Two of these members, side by side, carry a handling arm from its lift carriage to the first elbow. Measure from the root end, on the centreline.

The root is clamped between two carriage plates, 99 mm apart, which cover its first 80 mm. They use M8 screws at 17 and 60 mm, 13 mm either side of centre, and 8 mm dowels at 12 and 66 mm. At the far end, elbow plates lie above and below, 100 mm apart, with M8 screws at 427 and 470 mm and dowels at 448 and 488 mm. The member ends at 500 mm, where its neighbour's centreline is 50.9 mm away.

Threaded blocks, 41 x 91 mm, are bonded inside both ends with injected epoxy and placed by pins in the dowel holes. Cables or an air tube run through the middle. Each member takes 360 N m of bending at the carriage's edge and up to 250 N m of twist. Forty a year.

A closed box section suits bending and twist together and gives the lines a covered way. Extruded 6063 aluminium, 100 x 50 x 4 mm, is stocked and is sawn to 500 mm. The 50 mm width just clears the neighbour at the far end.

An extrusion's height varies, yet both carriage plates must lie flat. The root is therefore milled to 99 mm over its first 84 mm, a nominal 0.5 mm from each side. At the carriage's edge, 360 N m over the remaining 26.6 cm³ is 14 MPa. The twist adds 250,000 / (2 x 96 x 46 x 4) = 7 MPa of shear in the full section.

The screw holes are 9 mm. The dowel holes are reamed to 8.05 mm in both walls from the same end stop and side, so the tube itself is the jig that places the bonded blocks. A 4 mm hole, 41 mm from each end in both walls, lets the epoxy in, and the plates cover it afterwards.

The part in FreeCAD (millimetres):

```python
"""Boom tube. The root is faced to 99 mm, the length of the posts that also hold the two carriage plates apart, so that both plates lie flat."""

import FreeCAD as App
import Part
from FreeCAD import Vector

CLEAR = {3: 3.4, 4: 4.5, 5: 5.5, 6: 6.6, 8: 9, 10: 11, 12: 13.5}
DOWEL_SLIP = 8.05
LEAD_IN = 0.5
CARRIAGE_GAP = 99
TUBE_W = 50
TUBE_H = 100
TUBE_WALL = 4
TUBE_R = 5
END_SCREWS, END_DOWELS = [(x, y) for x in (17, 60) for y in (13, -13)], [(12, 0), (66, 0)]
BOOM_L = 500
BOOM_SEAT_L = 84
BOOM_SCREWS, BOOM_DOWELS = [(30, 0), (73, 0)], [(12, 0), (52, 0)]
BOND_HOLE_X = 41
BOND_HOLE_D = 4


def from_far_end(spots, length):
    return [(length - x, y) for x, y in spots]


def rounded_bar(length, w, h, r):
    """A bar along x, centred on the axis, with its long edges rounded."""
    bar = Part.makeBox(length, w, h, Vector(0, -w / 2, -h / 2))
    return bar.makeFillet(r, [e for e in bar.Edges if abs(e.BoundBox.XLength - length) < 0.01])


def hole(way, z, spots, d, depth):
    """Cutters from height z into the top (way 1) or the bottom (way -1)."""
    return [Part.makeCylinder(d / 2, depth, Vector(x, way * y, way * z), Vector(0, 0, -way)) for x, y in spots]


def sink(way, z, spots, d, top):
    """A 90 degree countersink from diameter top down to d."""
    return [Part.makeCone(top / 2, d / 2, (top - d) / 2, Vector(x, way * y, way * z), Vector(0, 0, -way))
            for x, y in spots]


def seat(way, z, spots, d, depth):
    """A fitted bore with its lead-in."""
    return hole(way, z, spots, d, depth) + sink(way, z, spots, d, d + 2 * LEAD_IN)


def tube_features(length, far_screws, far_dowels, root_h=TUBE_H):
    """The dowel holes of both ends are reamed in one holding, so that the tube is the jig in which its inserts are bonded."""
    body = rounded_bar(length, TUBE_W, TUBE_H, TUBE_R)
    body = body.cut(rounded_bar(length, TUBE_W - 2 * TUBE_WALL, TUBE_H - 2 * TUBE_WALL, TUBE_R - TUBE_WALL))
    for way in (1, -1):
        cutters = hole(way, TUBE_H / 2, END_SCREWS + from_far_end(far_screws, length), CLEAR[8], TUBE_WALL)
        cutters += seat(way, root_h / 2, END_DOWELS, DOWEL_SLIP, TUBE_WALL)
        cutters += seat(way, TUBE_H / 2, from_far_end(far_dowels, length), DOWEL_SLIP, TUBE_WALL)
        cutters += hole(way, TUBE_H / 2, [(BOND_HOLE_X, 0), (length - BOND_HOLE_X, 0)], BOND_HOLE_D, TUBE_WALL)  # The epoxy goes in here
        for cutter in cutters:
            body = body.cut(cutter)
    return body


tube = tube_features(BOOM_L, BOOM_SCREWS, BOOM_DOWELS, CARRIAGE_GAP)
for z in (CARRIAGE_GAP / 2, -CARRIAGE_GAP / 2 - TUBE_WALL):
    tube = tube.cut(Part.makeBox(BOOM_SEAT_L, TUBE_W, TUBE_WALL, Vector(0, -TUBE_W / 2, z)))

result = tube
Part.show(result)
```
